- Holds the wound stator of a small servo motor and joins the castings ahead of and behind it. Datum: the front casting's joint face, and the axis. Angles run counterclockwise from the right, seen from behind.
- Stator: steel, 72 mm js6, 39.9 mm long, starting 7.5 mm ahead of the datum. A lug on its front end, 2.4 mm wide, at 270 degrees, reaches radius 35.6 mm; the rest of that end is 68.8 mm across.
- Castings: joint faces 17 mm apart, each with a 74.6 H7 register, 9.8 mm deep in front and 6.3 mm behind. A 1 mm O-ring needs 0.8 mm at the bottom of each.
- Four M4 screws pass at radius 41 mm, at 57 degrees and every 90 from there; a 3 mm dowel at 33 degrees.
- Four 10 mm tool paths must stay clear, 33.5 mm from both centre lines.
- Peak torque 3.9 N m; about 46 W of heat; 85 C.
- Room: 82 mm square. 600 a year.

The fit must hold 3.9 N m hot and pass heat outward, so I shrink an aluminium housing on to the steel. The seat is 71.9 mm H6, 0.1 mm tight. At 85 C aluminium has outgrown steel by about 0.056 mm, and the loosest fit is still about 0.015 mm tight.

Hoop stress when cold is near 105 MPa, which suits wrought 6063-T6. An extruded 80 mm section brings the four corner scoops for the tool paths with it; it is sawn, and bore and both spigots are then turned true to each other.

The spigots are turned to 74.5 mm, because shrinking swells them by about 0.07 mm; that leaves 0.03 mm of play in the registers. They reach 9 mm forward and 5.5 mm back, which leaves 0.8 mm for each O-ring. A 1.5 mm lip, 70 mm in the bore, stops the stack. Its notch takes the lug, which only sets the angle.

CAD program (build123d, mm):

```python
"""Stator housing. The smooth band of the body; it is shrunk on to the stator, and its two spigots carry that into the castings."""

import math
from build123d import *

W = 80
BAND_Z = 35.5
BRACKET_Z = 52.5
SCOOP_AT = 28
SCOOP_R = 6.5
EDGE_R = 3
LEAD_IN = 0.3
REGISTER_D, REGISTER_PLAY = 74.6, 0.03
FRONT_SPIGOT_Z, REAR_SPIGOT_L = 26.5, 5.5
LOBE_R, TIE_ANGLE, COVER_SCREW_ANGLE = 41, 57, 33  # screws run in the lobes beside the scoops
TIE_HOLE = 4.5
DOWEL_D = 3
UNDERCUT_W, UNDERCUT_DEEP = 1, 0.2  # where a sharp-edged piece meets a turned shoulder
STATOR_D = 72
STACK_Z = 28
STATOR_SHRINK, STATOR_LIP_D = 0.1, 70  # the housing goes on at 150 C; at 85 C and the loosest fit it is still 0.015 tight, and holds 40 N m
SPIGOT_SWELL = 0.07  # shrinking stretches the housing's spigots by so much, and they are turned that much smaller
LUG_R = 34.4
LUG_ANGLE = 270
LUG_NOTCH = 3
BASE = (Align.CENTER, Align.CENTER, Align.MIN)
CUT = Mode.SUBTRACT


def polar(radius, angle):
    return radius * math.cos(math.radians(angle)), radius * math.sin(math.radians(angle))


def circle_of(radius, count, start=0):
    return [polar(radius, start + k * 360 / count) for k in range(count)]


TIE_POINTS = circle_of(LOBE_R, 4, TIE_ANGLE)
COVER_POINTS = circle_of(LOBE_R, 4, COVER_SCREW_ANGLE)
DOWEL_POINT = COVER_POINTS[0]
LUG_POINT = polar(LUG_R, LUG_ANGLE)
STATOR_SEAT_D = STATOR_D - STATOR_SHRINK
HOUSING_SPIGOT_D = REGISTER_D - REGISTER_PLAY - SPIGOT_SWELL


def turned(profile):
    """Revolves a closed profile of (diameter, z) about Z."""
    with BuildSketch(Plane.XZ) as section:
        Polygon(*[(d / 2, z) for d, z in profile], align=None)
    return revolve(section.sketch, Axis.Z, mode=Mode.PRIVATE)


def mouth(d, z, inward, size=LEAD_IN):
    """Two profile points: the lead-in chamfer of a bore that opens at z; inward is +1 or -1 along Z."""
    return [(d + 2 * size, z), (d, z + inward * size)]


def tip(d, z, inward, size=LEAD_IN):
    """Two profile points: the chamfer of a shaft's end at z."""
    return [(d - 2 * size, z), (d, z + inward * size)]


def groove(d0, d1, z, wide):
    return turned([(d0, z), (d1, z), (d1, z + wide), (d0, z + wide)])


def body_outline(width):
    """The square section with its four scoops."""
    with BuildSketch() as outline:
        Rectangle(width, width)
        with GridLocations(W, W, 2, 2):
            RectangleRounded(W - 2 * SCOOP_AT, W - 2 * SCOOP_AT, SCOOP_R, mode=CUT)
        fillet([v for v in outline.vertices() if max(abs(v.X), abs(v.Y)) > width / 2 - 0.01], EDGE_R)
    return outline.sketch


length, front, lip = BRACKET_Z - BAND_Z, FRONT_SPIGOT_Z - BAND_Z, STACK_Z - BAND_Z
rear, spigot, seat = length + REAR_SPIGOT_L, HOUSING_SPIGOT_D, STATOR_SEAT_D
with BuildPart() as housing:
    extrude(body_outline(W), length)
    add(turned([(0, front), *tip(spigot, front, 1), *tip(spigot, rear, -1, 0.2)[::-1], (0, rear)]))
    add(turned([(0, front), (STATOR_LIP_D, front), (STATOR_LIP_D, lip), (seat, lip), *mouth(seat, rear, -1, 0.2)[::-1], (0, rear)]), mode=CUT)
    add(groove(STATOR_LIP_D, seat + 2 * UNDERCUT_DEEP, lip, UNDERCUT_W), mode=CUT)
    with Locations(*TIE_POINTS):
        Cylinder(TIE_HOLE / 2, length, align=BASE, mode=CUT)
    with Locations(DOWEL_POINT):
        Cylinder(DOWEL_D / 2, length, align=BASE, mode=CUT)
    with Locations((*LUG_POINT, front)):
        Cylinder(LUG_NOTCH / 2, lip - front, align=BASE, mode=CUT)

result = housing.part
```
